On the right shoulder of a cleaning robot's upper tank sits a camera that watches the aisle. Design the cover that holds it and hides its lead. It follows the tank's double-curved skin, which you get as a surface.

Lay a plane against the shoulder, facing right and 37 degrees upward. Its origin is 375 right of the machine's middle, 330 ahead of the machine's rear face and 905 above the floor. Measure forward, then up the slope. Four M4 screws enter the skin at (−184, 63), (−50, 88), (150, −20) and (316, −247).

The camera is 417 right, 900 high and 54 ahead of the origin. It looks ahead, turned 42 degrees outward and 8 upward. It needs a 22 mm panel hole and 18 mm of depth with a nut. Its lead enters the tank through a 20 mm pipe, which opens in the skin at (−10, 52) and needs room over its mouth. Nothing may stand further out than 452 from the middle. Splash water, wiping. 200 a year.

The cover is a large thin shell with one free-form bulge, and 200 a year do not pay for an injection mould of that size. It is vacuum-formed from white ABS, 3 mm thick, then drilled and trimmed on a router.

Its inner face follows the skin at 0.1 mm, so it lies flat and does not drum. The camera sits in a pod with a flat facet square to its line of sight, where the 22.3 mm hole is drilled. The pod's edges have a 32 mm radius outside. The sheet stretches evenly round them, and the hollow takes the camera's barrel, its nut and the lead. The pod reaches about 441 mm from the machine's middle, inside the limit.

The outline is about 548 long and 387 high, and runs past all four screws. Their holes are 4.5 mm and square to the surface, which gives M4 screws a little play for drilling errors and for heat. The sheet has already shrunk when it is drilled.

CAD program (build123d, mm):

```python
"""Right shoulder."""

import math
from functools import cache
from build123d import *

WIDEST_Y = 660
SKIRT_Z = 130
UPPER_BOTTOM = 592
LOWER_ROWS = [(SKIRT_Z, 22, 1346, 437, 5.6, 5), (280, 11, 1348, 438, 5.6, 5), (435, 3, 1347, 437, 5.6, 5), (615, 1, 1338, 423, 5.6, 5)]
UPPER_ROWS = [
    (UPPER_BOTTOM, 0, 1339, 426, 5.6, 4.9),
    (676, 2, 1337, 424, 5.6, 4.7),
    (748, 11, 1330, 416, 5.5, 4.4),
    (812, 22, 1316, 406, 5.3, 4),
    (870, 38, 1294, 389, 5.1, 3.6),
    (920, 63, 1262, 364, 5, 3.3),
    (962, 96, 1220, 334, 4.9, 3.1),
    (997, 140, 1166, 292, 4.9, 2.9),
    (1024, 198, 1098, 244, 4.9, 2.7),
    (1044, 280, 1014, 190, 4.6, 2.6),
    (1056, 384, 912, 132, 3.8, 2.4),
    (1062, 506, 800, 72, 2.8, 2.2),
    (1064, 632, 688, 14, 2, 2),
]
COVER_GAP, COVER_T = 0.1, 3
PANEL_HOLE = 22.3
SHOULDER_LEAN, SHOULDER_R = 37, 32
SHOULDER_LINE = [(-212, 70, 14), (-70, -56, 600), (20, -140, 600), (178, -263, 20), (364, -263, 14), (215, -40, 300), (70, 130, 60)]
SHOULDER_POD = [(25, 10, 32), (20, -32, 18), (70, -50, -50), (85, 45, -40), (15, -62, -16), (0, 88, -46), (-150, 52, -66), (-45, -30, -48), (0, 0, -90)]
RIGHT = (1, 0, 0)
AHEAD = (0, 1, 0)
SIDES = (-1, 1)
TOP = (Align.CENTER, Align.CENTER, Align.MAX)
CUT = Mode.SUBTRACT


def facing(point, way):
    """A place whose z axis points that way."""
    way = Vector(way).normalized()
    across = Vector(AHEAD) if abs(way.X) > 0.9 else Vector(RIGHT)
    return Plane(point, x_dir=across - way * across.dot(way), z_dir=way).location


def polar(radius, angle):
    return radius * math.cos(math.radians(angle)), radius * math.sin(math.radians(angle))


def ring_of(radius, count, first=0):
    return [polar(radius, first + 360 * k / count) for k in range(count)]


def profile(points, radius=0):
    """A face through corner points; a third number in a point is that corner's own radius."""
    with BuildSketch() as face:
        Polygon(*[p[:2] for p in points], align=None)
        for p in points:
            if r := (p[2] if len(p) > 2 else radius):
                fillet(face.vertices().sort_by_distance((*p[:2], 0))[0], r)
    shape = face.face()
    return shape if shape.normal_at().Z > 0 else -shape


def oblong(x0, x1, y0, y1, radius=0):
    return profile([(x0, y0), (x1, y0), (x1, y1), (x0, y1)], radius)


def bore(places, diameter, depth, above=0):
    """Drills a hole down the z axis of each place, in the part that is being built."""
    with Locations(*[at * Pos(0, 0, above) for at in places]):
        Cylinder(diameter / 2, depth + above, align=TOP, mode=CUT)


def plan_outline(z, rear, front, half, full_rear, full_front, inset=0):
    points = []
    for c, s in ring_of(1, 64, 90):
        n, reach = (full_front, front - WIDEST_Y) if s > 0 else (full_rear, WIDEST_Y - rear)
        r = (abs(c) ** n + abs(s) ** n) ** (-1 / n)
        normal = Vector(c * abs(c) ** (n - 2) / half, s * abs(s) ** (n - 2) / reach).normalized()
        points.append(Vector(half * r * c, WIDEST_Y + reach * r * s, z) - normal * inset)
    return closed_curve(points)


def closed_curve(points):
    return Wire([Edge.make_spline(points, periodic=True, parameters=list(range(len(points) + 1)))])


@cache
def lower_skin(inset=0):
    return Solid.make_loft([plan_outline(*row, inset) for row in LOWER_ROWS])


@cache
def upper_skin(out=0):
    """The upper body's outer form, or that form moved out by so much along its normals."""
    if not out:
        return Solid.make_loft([plan_outline(*row) for row in UPPER_ROWS])
    side, rings, count = upper_skin().faces().sort_by(SortBy.AREA)[-1], [], 2 * len(UPPER_ROWS) - 2
    for j in range(count + 1):
        points = [side.position_at(i / 64, j / count) + side.normal_at(i / 64, j / count) * out for i in range(64)]
        level = {0: UPPER_ROWS[0][0], count: UPPER_ROWS[-1][0] + out}.get(j)
        rings.append(closed_curve([(p.X, p.Y, level or p.Z) for p in points]))
    return Solid.make_loft(rings)


@cache
def on_skin(point, way, out=0):
    """The place on a tank's skin that is met by a line through the point, coming from that way; its z is the normal."""
    hits = (lower_skin() if point[2] < LOWER_ROWS[-1][0] else upper_skin()).find_intersection_points(Axis(point, way))
    spot, normal = max(hits, key=lambda hit: hit[0].dot(Vector(way)))
    return facing(spot + normal * out, normal)


def rounded_hull(points, radius):
    with BuildPart() as hull:
        ConvexPolyhedron(points)
        offset(amount=radius, kind=Kind.ARC)
    return hull.part


def skin_patch(plane, face, out, floor):
    """The upper skin, moved out, inside an outline on that plane and above a floor; in the plane's coordinates."""
    with BuildPart() as patch:
        with BuildSketch(Plane.XY.offset(floor)):
            add(face)
        extrude(amount=400)
        add(upper_skin(out).moved(plane.location.inverse()), mode=Mode.INTERSECT)
    return patch.part


def shoulder_plane(side):
    across, up = polar(1, SHOULDER_LEAN)
    return Plane((side * 375, 330, 905), x_dir=(0, side, 0), z_dir=(side * across, 0, up))


def shoulder_form(wall, outline):
    """The right shoulder cover's solid form up to its inner face (wall 0) or its outer face: the skin and the camera pod."""
    plane = shoulder_plane(1)
    with BuildPart() as form:
        add(skin_patch(plane, oblong(-250, 410, -312, 170), COVER_GAP + wall, -260))
        add(rounded_hull(SHOULDER_POD, SHOULDER_R - COVER_T + wall))
        with BuildSketch(Plane.XY.offset(-260)):
            add(outline)
        extrude(amount=400, mode=Mode.INTERSECT)
    return form.part


def within(base, places):
    """The places in the coordinates of a piece that stands at base."""
    return [base.inverse() * at for at in places]


def on_plane(plane, points, out=COVER_GAP + COVER_T):
    return [on_skin(tuple(plane.from_local_coords((u, v, 0))), tuple(plane.z_dir), out) for u, v in points]


SHOULDER_SEATS = [(-184, 63), (-50, 88), (150, -20), (316, -247)]
SHOULDER_SCREWS = [at for side in SIDES for at in on_plane(shoulder_plane(side), [(side * u, v) for u, v in SHOULDER_SEATS])]


def shoulder_eye(side):
    """The camera's seat on the pod's front facet, in the cover's coordinates."""
    a, b, c = (Vector(side * u, v, h) for u, v, h in SHOULDER_POD[:3])
    normal, sides = (b - a).cross(c - a).normalized() * side, ((b - c).length, (c - a).length, (a - b).length)
    return facing((a * sides[0] + b * sides[1] + c * sides[2]) / sum(sides) + normal * SHOULDER_R, normal)


def shoulder_holes(side):
    screws = SHOULDER_SCREWS[len(SHOULDER_SEATS) :] if side > 0 else SHOULDER_SCREWS[: len(SHOULDER_SEATS)]
    return [(within(shoulder_plane(side).location, screws), 4.5), ([shoulder_eye(side)], PANEL_HOLE)]


@cache
def make_right_shoulder():
    with BuildPart() as cover:
        add(shoulder_form(COVER_T, profile(SHOULDER_LINE)))
        add(shoulder_form(0, oblong(-230, 390, -290, 150)), mode=CUT)
        for places, diameter in shoulder_holes(1):
            bore(places, diameter, COVER_T + 3, 1)
    return cover.part


result = make_right_shoulder()
```
